This part closes a solenoid's magnetic circuit between the outer yoke and the sliding armature. It also carries the armature's stop.

Measured in mm from its seat in the housing:
- The seat is a shoulder in a 32 bore, with an opening of 29.3.
- The yoke, a tube of 31.9 by 28, starts at 10.
- The armature is 14.8 across and passes through the middle. Its pole area is 172 mm², at about 1.2 T as the stroke begins.
- A sleeve, 16 outside and 15 inside, guides the armature. It begins inside this part, at 8.5, and must be centred here.
- A buffer ring, 23 by 16.5 by 1.5, lies on the seat side and must stand 0.5 proud. The face under it must be 9 ±0.02 from the yoke, as this length helps to set the 0.2 gap that keeps the armature off the fixed pole.
- Landing blows on the buffer reach 3.8 kN; the stack is clamped with 4.5 kN.
- Little remanence is allowed. Dry air, up to 80 °C; 2,000 a year.

Flux and little remanence call for low-carbon steel. I turn the washer from C10C, anneal it after the last cut and plate it with nickel.

It is 31.9 across and 10 thick. A 0.3 chamfer clears the corner of the housing's shoulder. One side has a recess of 24 x 1, which leaves the buffer 0.5 proud; its floor is held to 9 ±0.02 from the yoke's face. The other has a seat of 16.1 x 1.5 for the sleeve.

Between them, 7.5 of bore faces the armature. At a mean gap diameter of 15.05 that is 355 mm², twice the pole area, so the flux density here is then only about 0.6 T.

The bore is 15.3, a radial gap of 0.25. The armature can shift 0.1 in the sleeve, and the sleeve 0.05 in its seat. That leaves 0.1, so the armature rubs on the sleeve and never on this iron. Rim, bore and sleeve seat are cut in one chucking to keep them concentric.

The part in build123d (millimetres):

```python
"""Flux washer."""

from math import radians, tan
from build123d import *

CAN_D = 32
BUFFER_SEAT_D = 24
BUFFER_SEAT = 1
SLEEVE_D = 16
SLEEVE_SEAT = 1.5
FLUX_T = 10
FLUX_BORE = 15.3
EDGE = 0.3
PLAY = 0.1


def lean(length, angle):
    return length * tan(radians(angle))


IRON_D = CAN_D - PLAY
UP = (Align.CENTER, Align.CENTER, Align.MIN)
CUT = Mode.SUBTRACT


def disc(d, z0, z1, mode=Mode.ADD, at=((0, 0),), draft=0):
    """A round boss or hole along Z, d across at z0; with draft it narrows toward z1."""
    with Locations(*[Plane((x, y, z0), (1, 0, 0), (0, 0, z1 - z0)) for x, y in at]):
        length = abs(z1 - z0)
        if draft:
            Cone(d / 2, d / 2 - lean(length, draft), length, align=UP, mode=mode)
        else:
            Cylinder(d / 2, length, align=UP, mode=mode)


def rims(builder, *circles):
    """The round edges at each (diameter, z)."""
    return [e for e in builder.edges().filter_by(GeomType.CIRCLE) for d, z in circles
            if abs(2 * e.radius - d) < 0.01 and abs(e.arc_center.Z - z) < 0.01]


with BuildPart() as p:
    disc(IRON_D, 0, FLUX_T)
    chamfer(rims(p, (IRON_D, 0)), EDGE)
    disc(FLUX_BORE, 0, FLUX_T, CUT)
    disc(BUFFER_SEAT_D, 0, BUFFER_SEAT, CUT)
    disc(SLEEVE_D + PLAY, FLUX_T - SLEEVE_SEAT, FLUX_T, CUT)

result = p.part
```
